In a small speed generator a six-pole ring magnet turns inside a slotted stator. The voltage should stay flat across each pole, and the bare magnet's field is too uneven for that. A part is wanted that evens out the field and turns with the magnet.

- Magnet: 33.4 mm outside, 24 mm long, held on a hub whose rim is 31 mm across. It is brittle and must not be squeezed.
- Stator bore: 35 mm, with at least 0.4 mm of running clearance.
- Field at the bore: 0.38 T. No more than a fifth of the flux may be lost.
- 3,000 rpm, inside a sealed housing.
- 3,000 a year.

A thin band of soft iron round the magnet spreads the field within each pole. It also leaks flux from pole to pole, so it must saturate early. Half a pole is 8.9 mm of arc, which at 0.38 T carries 3.4 T mm. A 0.3 mm band of DC01 saturates at about 2 T and can take only 0.6 of that, under a fifth.

The band covers the magnet's full 24 mm. With 0.03 mm for glue it measures 34.06 mm outside and clears the stator by 0.47 mm.

A closed tube this thin would be awkward to make and might squeeze the magnet. I cut a flat strip by laser and roll it round, leaving the seam open by 1°, about 0.3 mm. It gives a little as it slides on, and glue holds it. Zinc keeps it from rusting.

The part in CadQuery (millimetres):

```python
"""Diffuser ring. A soft-iron band over the magnet that flattens the tacho's voltage."""

from math import cos, radians, sin
import cadquery as cq

GLUE_PLAY = 0.06
TACHO_MAGNET_D = 33.4
TACHO_MAGNET_L = 24
DIFFUSER_T, DIFFUSER_ARC = 0.3, 359


def polar(r, angle):
    return r * cos(radians(angle)), r * sin(radians(angle))


def arc_band(inner, outer, start, end):
    middle = (start + end) / 2
    return (
        cq.Workplane("XY")
        .moveTo(*polar(inner, start))
        .lineTo(*polar(outer, start))
        .threePointArc(polar(outer, middle), polar(outer, end))
        .lineTo(*polar(inner, end))
        .threePointArc(polar(inner, middle), polar(inner, start))
        .close()
    )


DIFFUSER_R = (TACHO_MAGNET_D + GLUE_PLAY) / 2

result = arc_band(DIFFUSER_R, DIFFUSER_R + DIFFUSER_T, 0, DIFFUSER_ARC).extrude(TACHO_MAGNET_L)
```
